- One link of a camera lift's scissor, in its upper stages; 120 a year.
- Datum: the middle pivot. Further pivots lie 190 to either side.
- At each pivot a steel sleeve is clamped to the arm's inner face by an M8 screw from outside. The sleeve's pilot, 11.95 across and 6 long, first passes a 1.9 sheet.
- At nearly all end pivots that sheet is a crossbar's tab. It must not turn on the arm, and has a 5.3 hole 20 inward from the pivot.
- Worst load, lift folded: 2.9 kN at the middle pivot, with 47 N m of bending there.
- Folded, the next parallel arm lies 65 away, centre to centre.
- Outdoors. Weight counts, as the lift carries it up.

The arm is lifted with the cameras, so it is aluminium: 6061 flat bar in a stock size, 34.9 × 15.9 mm, sawn and milled with round ends. Folded, 30 mm stay free to the next arm. At the middle pivot 47 N m over 3,160 mm³ gives 15 MPa; the sideways bending from the pivots' offset comes on top.

A screw in a loose hole shouldn't carry 2.9 kN. Each pivot therefore has a 12 mm seat, 4.6 mm deep, in the inner face. The sleeve's pilot enters it by 4.1 mm, so the seat is pressed with about 60 MPa. The 8.2 mm hole behind it only passes the screw.

A blind hole 170 mm from the middle at each end takes a 5 mm dowel that keeps the crossbar from turning. Both ends are alike, so the arm fits left, right and in each upper stage.

The part in CadQuery (millimetres):

```python
"""Outer arm."""

import cadquery as cq

CLEAR = {3: 3.4, 4: 4.5, 5: 5.5, 6: 6.6, 8: 8.2}  # holes for screws
GRIP = 0.02
ARM_L = 380
ARM_W = 34.925
ARM_T = 15.875
PILOT_SEAT = 12
SEAT_DEEP = 4.6
DOWEL_D = 5
DOWEL_DEEP = 12.5
DOWEL_OFFSET = 20
DOWEL_SEAT, DOWEL_DRILL, ARM_END = DOWEL_D - GRIP, DOWEL_D - 0.2, ARM_L / 2

# along the arm: screwed pivots, dowels
pivots = [(x, 0) for x in (-ARM_END, 0, ARM_END)]
dowels = [(x, 0) for x in (DOWEL_OFFSET - ARM_END, ARM_END - DOWEL_OFFSET)]

arm = cq.Workplane("XY").slot2D(ARM_L + ARM_W, ARM_W).extrude(ARM_T)
arm = (
    arm.faces(">Z")
    .workplane(origin=(0, 0, ARM_T))
    .pushPoints(pivots)
    .cboreHole(CLEAR[8], PILOT_SEAT, SEAT_DEEP)
)
arm = arm.faces(">Z").edges(cq.selectors.RadiusNthSelector(0)).chamfer(0.3)
arm = (  # blind, from within
    arm.faces(">Z")
    .workplane(origin=(0, 0, ARM_T))
    .pushPoints(dowels)
    .cskHole(DOWEL_SEAT, DOWEL_SEAT + 0.6, 90, DOWEL_DEEP - 1)
    .pushPoints(dowels)
    .hole(DOWEL_DRILL, DOWEL_DEEP)
)

result = arm
```
